A folding drone's front left arm is a channel open below. This part closes it and forms the leg under the motor. Datum: hinge axis at the arm's underside; x toward the motor, y rearward, z up, mm.

- Arm outline: eye radius 6.2 at the origin; root corners of radius 3 centred on (3.9, 2.6) and (7.8, -7.0); shank 11.4 wide along y -3.2; motor end radius 10.1 at (84.4, -3.2). Channel 9.0 wide, edge at z 1.1.
- Screws 1.4: at (31, -3.2) and (61, -3.2) into bosses ending at z 2.2; at (87.5, 2.3) and (87.5, -8.6) into bosses ending at z 1.1.
- Hinge hub, 6.0 across, passes through.
- Light lens 4.8 x 12 at (46, -3.2).
- A sprung nose of 1.5 radius enters the eye's notches, 0.6 deep at 96.5° and 196.5°, from below at assembly.
- Ground at z -25.9. One leg may take the drone's whole 1.8 N.
- 100,000 yearly.

Closing plate and leg are one ABS moulding, so the leg needs no joint of its own. The plate is 1.1 mm thick and follows the arm's outline. Six low ribs fit inside the channel with 0.15 mm to spare and set the cover sideways.

The leg stands directly under the motor, between the two outer screws, and reaches the ground. It is 12 x 7.4 mm at its root, tapers by 3° a side, and is hollow with a wall of about 0.9 mm, which saves mass at the arm's far end and avoids sink marks.

On the shank, the screw heads sink 1.3 mm into the cover, in raised seats that meet the arm's bosses. A 6.2 mm hole clears the hinge hub, and a slot of 5.0 x 12.2 mm takes the lens.

Both detent notches run on through the plate as cones, 0.8 mm wider in radius at the bottom. They lead the sprung nose in as the arm is lowered onto its post.

The part in FreeCAD (millimetres):

```python
"""Front left cover."""

import FreeCAD as App
import Part
from FreeCAD import Vector
import math

WALL = 1.2
THIN = 1.0
DRAFT = 1.0
PLAY = 0.2
DECK = 24.5
DECK_TOP = DECK + WALL
SCREW_CLEAR = 1.7
SCREW_ROOM = 3.1
ARM_W = 11.4
COVER_T = 1.1
SEAT_R = 10.1
EYE_R = 6.2
HUB_D = 6.1
NOTCH = 0.6
NOTCH_LEAD = 0.8
ARM_SCREWS = (31.0, 61.0)
LIGHT_X = 46.0
FOOT_SCREW_R = 6.3
FOOT_SCREW_ANGLE = 60
LENS_L = 12.0
LENS_W = 4.8
PIVOT = Vector(24, 47, 0)
ROTOR = Vector(104, 74, 0)
SWEEP = 16.5
FOLD = 100
FOOT_Z = DECK_TOP + PLAY
FOOT_DRAFT = 3
LEAF_T = 0.3
LEAF_BEND_R = 1.2
SIDES = (1, -1)
SCREW_SEAT = 1.3  # depth of the heads in an arm cover
NOTCH_R = LEAF_BEND_R + LEAF_T + 0.1


def lean(height, degrees=DRAFT):
    return abs(height) * math.tan(math.radians(degrees))


def polar(r, degrees):
    return r * math.cos(math.radians(degrees)), r * math.sin(math.radians(degrees))


def normals(plan):
    """The outward direction of the straight that follows each circle."""
    ways = []
    for a, b in zip(plan, plan[1:] + plan[:1]):
        dx, dy = b[0] - a[0], b[1] - a[1]
        ways.append(math.atan2(dy, dx) - math.acos(max(-1, min(1, (a[2] - b[2]) / math.hypot(dx, dy)))))
    return ways


def sketch(plan, z=0.0, inset=0.0):
    """The plan as a wire at height z, drawn in by inset."""
    plan = [(x, y, r - inset) for x, y, r in plan]
    ways, arcs = normals(plan), []
    for (x, y, r), a, b in zip(plan, ways[-1:] + ways, ways):
        turn = (b - a) % math.tau if r > 0 else -((a - b) % math.tau)
        arcs.append([Vector(x + r * math.cos(t), y + r * math.sin(t), z) for t in (a, a + turn / 2, a + turn)])
    edges = []
    for (start, middle, end), (following, _, _) in zip(arcs, arcs[1:] + arcs[:1]):
        touching = (following - end).Length < 1e-4
        edges.append(Part.Arc(start, middle, following if touching else end).toShape())
        if not touching:
            edges.append(Part.LineSegment(end, following).toShape())
    return Part.Wire(edges)


def drafted(plan, root, tip, draft=DRAFT, inset=0.0):
    """A solid with the plan at height root, which narrows toward height tip."""
    return Part.makeLoft([sketch(plan, root, inset), sketch(plan, tip, inset + lean(tip - root, draft))], True, True)


def rectangle(x0, x1, y0, y1, z):
    return Part.makePolygon([Vector(x0, y0, z), Vector(x1, y0, z), Vector(x1, y1, z), Vector(x0, y1, z), Vector(x0, y0, z)])


def rib(x, y, length, width, root, tip, draft):
    """A drafted rib, centred on x and y."""
    wires = []
    for z, inset in ((root, 0), (tip, lean(tip - root, draft))):
        dx, dy = length / 2 - inset, width / 2 - inset
        wires.append(rectangle(x - dx, x + dx, y - dy, y + dy, z))
    return Part.makeLoft(wires, True, True)


def lowest(shape):
    """The edges of the flat underside."""
    z = min(v.Z for v in shape.Vertexes)
    return [e for e in shape.Edges if e.CenterOfMass.z < z + 0.01]


# The rotor's place in the arm's own frame: reach and offset
axis = App.Rotation(Vector(0, 0, 1), -SWEEP).multVec(ROTOR - PIVOT)
reach, offset = axis.x, axis.y

half, blend, sweep = ARM_W / 2, 0.6, 6.0
throat = reach - math.sqrt((SEAT_R + blend) ** 2 - (half + blend) ** 2)
arm_plan = [
    (0, 0, EYE_R),
    (3.9, -2.6, 3),
    (11.4, offset - half - sweep, -sweep),
    (throat, offset - half - blend, -blend),
    (reach, offset, SEAT_R),
    (throat, offset + half + blend, -blend),
    (16.5, offset + half + sweep, -sweep),
    (7.8, 7.0, 3),
]
arm_screws = [(x, offset) for x in ARM_SCREWS]
foot_screws = [(reach + x, offset + y) for x, y in (polar(FOOT_SCREW_R, s * FOOT_SCREW_ANGLE) for s in SIDES)]
foot_plan = [(reach, offset, 3.7), (reach + 5.4, offset, 2.9)]

cover = Part.Face(sketch(arm_plan)).extrude(Vector(0, 0, COVER_T))
cover = cover.makeChamfer(0.4, lowest(cover))

foot = drafted(foot_plan, 0.5, -FOOT_Z, FOOT_DRAFT)
foot = foot.makeFillet(0.9, lowest(foot))

pads = [foot]
pockets = [drafted(foot_plan, COVER_T + 0.1, -FOOT_Z + WALL, FOOT_DRAFT, THIN - 0.1)]

# The detent notches run on through the cover, with a cone that leads the leaf in as the arm goes onto its post
for turn in (0, FOLD):
    x, y = polar(EYE_R - NOTCH + NOTCH_R, 180 - SWEEP + turn)
    pockets.append(Part.makeCone(NOTCH_R + NOTCH_LEAD, NOTCH_R, COVER_T, Vector(x, y, 0)))

# Ribs that set the cover in the channel
edge = ARM_W / 2 - WALL - 0.15
for x in (22, 37, 68):
    for s in SIDES:
        pads.append(rib(x, offset + s * (edge - 0.45), 6, 0.9, COVER_T, COVER_T + 0.9, 3))

# Screw bosses, with room for the heads
boss_r = (SCREW_ROOM + 1.8) / 2
boss_h = SCREW_SEAT + 0.9 - COVER_T
for x, y in arm_screws:
    pads.append(Part.makeCone(boss_r + lean(boss_h, 3), boss_r, boss_h, Vector(x, y, COVER_T)))
    pockets.append(Part.makeCone(SCREW_ROOM / 2, SCREW_ROOM / 2 - lean(SCREW_SEAT), SCREW_SEAT, Vector(x, y, 0)))

# Screw holes, hub and light
for x, y in arm_screws + foot_screws:
    pockets.append(Part.makeCylinder(SCREW_CLEAR / 2, 4, Vector(x, y, -1)))
pockets.append(Part.makeCylinder((HUB_D + 0.1) / 2, 4, Vector(0, 0, -1)))
light_r = (LENS_W + PLAY) / 2
dx = (LENS_L - LENS_W) / 2
light_plan = [(LIGHT_X - dx, offset, light_r), (LIGHT_X + dx, offset, light_r)]
pockets.append(Part.Face(sketch(light_plan, -1)).extrude(Vector(0, 0, 4)))

cover = cover.multiFuse(pads).removeSplitter()
cover = cover.cut(pockets).removeSplitter()

result = cover.mirror(Vector(0, 0, 0), Vector(0, 1, 0))
Part.show(result)
```
